Six SFP+ modules side by side at 14.25 mm pitch lie on this part, which closes the front of their cage on the board side and must latch each one against a 90 N pull. With x from the mouth, each module has a triangular post, 2.6 mm wide at its flat front face, 0.65 high, lying at x 2.5 to 5.15 when pushed home, in a cavity 6.3 wide; the floor's inner face is 8.95 below the roof's, the panel edge lies 0.58 below its outer face from x 4, and the board 0.35 below from x 8. Connectors start at x 31, the cage's sides are 85.75 apart outside and end 0.4 short of the inner face from x 9.2 to 30.4, with catches 1.3 wide at x 14.9 and 24, 1.4 above the inner face, and the walls send pins with 1.8 mm shoulders through at x 11.8 and 21.8 or 16.8 and 26.8, tenons at x 0.8 to 2.3, and tabs at x 8.8 and 24.7 or 22.2; 50,000 a year are needed. An EMI spring band, 0.05 thick, is welded over the outer face up to x 9.2, with fingers in the gap to the panel; its tails, held by loops on the cage's sides, reach x 11.6.

The latch has to clear a 0.65 mm post at every swap and spring back, so the whole floor is spring-hard phosphor bronze, 0.25 mm, stamped in a progressive die and nickel plated.

Each tongue is 6 mm wide, to enter the 6.3 mm cavity, and is freed by slits up to x 8.9. It rises 7 degrees, 0.7 mm at the hole, so it travels 0.7 + 0.65 + 0.05 = 1.4 mm. Reckoned as a beam clamped at the slits' ends, 6.55 mm from the hole's edge, the root would see 3 × 110,000 × 0.25 × 1.4 / (2 × 6.55²) = 1,350 MPa, well past the strip's yield of about 750. The floor behind the slits gives and eases this, but the first opening can still set the tongue by up to some 0.25 mm. The hole's edge then stands about 0.45 mm above the floor and still catches the post. The set, and that it stops growing over repeated swaps, have to be tested for. The lip slopes back down at the mouth as a lead-in.

The hole is a triangle with its straight edge to the front, 0.15 mm ahead of the post. The 2.3 mm left beside it carries 90 N at 157 MPa.

The floor ends at x 30.3, short of the connectors. Flanges with windows snap over the side catches, and slots let pins, tenons and tabs through.

The model, in CadQuery:

```python
"""Latch floor. Floor with the latches; its flanges snap over the side walls.

x runs from the mouth to the rear, and z from the roof's outer face toward the host board, so the model lies upside down.
"""

from math import radians, tan
import cadquery as cq

PORTS = 6
PORT_W = 14
PORT_H = 8.95
T = 0.25
BRONZE_R = 0.5  # shell, dividers and floor carry springs, and their hard strip takes no tighter bend
PITCH = PORT_W + T
PORT_Y = [(i - (PORTS - 1) / 2) * PITCH for i in range(PORTS)]
WALL_Y = PORTS * PITCH / 2  # middle of a side wall
HALF = WALL_Y + T / 2
FLOOR_Z = T + PORT_H
HEIGHT = FLOOR_Z + T
SLOT_W = 0.35
PLAY = 0.1
PUNCH_R = 0.15
DATUM_X = 41.8  # the connector's pegs
SHOULDER_W = 1.8
PIN_X = {"A": [DATUM_X + x for x in (-30, -20, -10, -2.5, 2.5)], "B": [DATUM_X + x for x in (-25, -15, -5, 5)]}
SIDES = {-1: "A", 1: "B"}
DIVIDERS = {"A": (-PITCH, 2 * PITCH), "B": (-2 * PITCH, 0, PITCH)}
TAB_W = 0.7
TAB_SPREAD = 0.9
TAB_SLOT_W = 0.45
TAB_SEAT = 0.5
FRONT_TAB_X, MID_TAB_X = 8.8, {"A": 24.7, "B": 22.2}
TENON_X, TENON_W = 0.8, 1.5  # flush tenons in roof and floor at the mouth, under the EMI bands
FLOOR_L, FLANGE_X, FLANGE_Z, STEP_X, STEP_Z = 30.3, 9.3, 6.7, 12.3, 7.7
CATCH_X = (14.9, 24)
CATCH_Z = 7.8
CATCH_W = 1.3
CATCH_L = 0.9
LATCH_W, LATCH_SLIT, LATCH_ROOT, SLIT_END = 6, 0.6, 8.1, 8.9
LATCH_RISE, LATCH_R, CREST_X, LIP_X, LIP_SLOPE = 7, 1, 1, 0.3, 50  # it rises into the SFF-8432 module's latch cavity, which is 6.3 wide
LATCH_HOLE_X = 2.35
LATCH_HOLE_W = 3.9
LATCH_HOLE_L = 3.3


def strip(t, path):
    """Section of bent strip along its middle line; a corner (u, v, r) has the inside radius r."""
    points = [cq.Vector(*p[:2]) for p in path]
    ways = [(b - a).normalized() for a, b in zip(points, points[1:])]
    turns = list(zip([ways[0], *ways], [*ways, ways[-1]]))
    mitres = [cq.Vector(0, 0, t / 2).cross(a + b) * (1 / (1 + a.dot(b))) for a, b in turns]
    left = [(p + m).toTuple() for p, m in zip(points, mitres)]
    right = [(p - m).toTuple() for p, m in zip(points, mitres)]
    section = cq.Sketch().polygon([*right, *left[::-1], right[0]])
    for i, (a, b) in enumerate(turns[1:-1], 1):
        inner, outer = (left, right) if a.cross(b).z > 0 else (right, left)
        for corner, radius in ((inner[i], path[i][2]), (outer[i], path[i][2] + t)):
            section = section.vertices(cq.selectors.NearestToPointSelector(corner)).fillet(radius).reset()
    return section


def floor_tabs(pattern):
    """A divider's tabs through the floor: place, and the side that each folds to."""
    middle = MID_TAB_X[pattern]
    return [(FRONT_TAB_X, -1), (middle - TAB_SPREAD, -1), (middle + TAB_SPREAD, 1)]


def latch():
    """Tongue that rises into the port, with a rolled lip and the hole for the module's post."""
    mid = FLOOR_Z + T / 2
    crest = mid - (LATCH_ROOT - CREST_X) * tan(radians(LATCH_RISE))
    lip = crest + (CREST_X - LIP_X) * tan(radians(LIP_SLOPE))
    section = strip(T, [(SLIT_END, mid), (LATCH_ROOT, mid, LATCH_R), (CREST_X, crest, LATCH_R), (LIP_X, lip)])
    tongue = cq.Workplane("XZ", origin=(0, LATCH_W / 2, 0)).placeSketch(section).extrude(LATCH_W)
    edge = LATCH_HOLE_X - CREST_X
    corners = [(edge, -LATCH_HOLE_W / 2), (edge + LATCH_HOLE_L, 0), (edge, LATCH_HOLE_W / 2)]
    hole = cq.Sketch().polygon([*corners, corners[0]]).vertices().fillet(PUNCH_R).reset()
    slope = cq.Plane(cq.Location((CREST_X, 0, crest), (0, -LATCH_RISE, 0)))
    return tongue.cut(cq.Workplane(slope).placeSketch(hole).extrude(T, both=True))


mid, flange = FLOOR_Z + T / 2, HALF + T / 2
section = strip(T, [(-flange, FLANGE_Z), (-flange, mid, BRONZE_R), (flange, mid, BRONZE_R), (flange, FLANGE_Z)])
floor = cq.Workplane("YZ", origin=(FLANGE_X, 0, 0)).placeSketch(section).extrude(FLOOR_L - FLANGE_X)

# the flanges' steps and windows
steps = (
    cq.Workplane("XZ")
    .moveTo((FLANGE_X + STEP_X) / 2, (FLANGE_Z + STEP_Z) / 2)
    .rect(STEP_X - FLANGE_X, STEP_Z - FLANGE_Z)
    .extrude(HALF + T, both=True)
)
windows = (
    cq.Workplane("XZ")
    .pushPoints([(x, CATCH_Z) for x in CATCH_X])
    .rect(CATCH_W + 3 * PLAY, CATCH_L)
    .extrude(HALF + T, both=True)
)
floor = floor.cut(steps).cut(windows)

front = (
    cq.Workplane("XY", origin=(0, 0, FLOOR_Z))
    .moveTo((FLANGE_X - 2 * T) / 2, 0)
    .rect(FLANGE_X - 2 * T, 2 * WALL_Y)
    .extrude(T)
    .moveTo(FLANGE_X / 2, 0)
    .rect(FLANGE_X, 2 * (HALF - BRONZE_R))
    .extrude(T)
    .pushPoints([(0, y) for y in PORT_Y])
    .rect(2 * SLIT_END, LATCH_W)
    .cutBlind(T)
    .pushPoints([(0, y + s * (LATCH_W + LATCH_SLIT) / 2) for s in SIDES for y in PORT_Y])
    .slot2D(2 * SLIT_END, LATCH_SLIT)
    .cutBlind(T)
)
floor = floor.union(front)
tongue = latch()
for y in PORT_Y:
    floor = floor.union(tongue.translate((0, y, 0)))

# slots for pins, tenons and tabs
slots = []
for side, pattern in SIDES.items():
    places = [(x, side * HALF) for x in PIN_X[pattern] if x < FLOOR_L]
    slots.append((places, SHOULDER_W + 4 * PLAY, 2 * BRONZE_R + PLAY))
for pattern, places in DIVIDERS.items():
    pins = [(x, y) for x in PIN_X[pattern] if x < FLOOR_L for y in places]
    seats = [(x, y + side * TAB_SEAT / 2) for x, side in floor_tabs(pattern) for y in places]
    slots += [
        (pins, SHOULDER_W + 2 * PLAY, SLOT_W),
        ([(TENON_X + TENON_W / 2, y) for y in places], TENON_W + 2 * PLAY, SLOT_W),
        ([(FRONT_TAB_X, y) for y in places], TAB_W + 2 * PLAY, TAB_SLOT_W),
        ([(MID_TAB_X[pattern], y) for y in places], 2 * TAB_SPREAD + TAB_W + 2 * PLAY, TAB_SLOT_W),
        (seats, TAB_W + 2 * PLAY, TAB_SEAT),
    ]
for places, length, width in slots:
    floor = floor.cut(
        cq.Workplane("XY", origin=(0, 0, HEIGHT))
        .pushPoints(places)
        .rect(length, width)
        .extrude(-T - BRONZE_R - PLAY / 2)
    )

result = floor
```
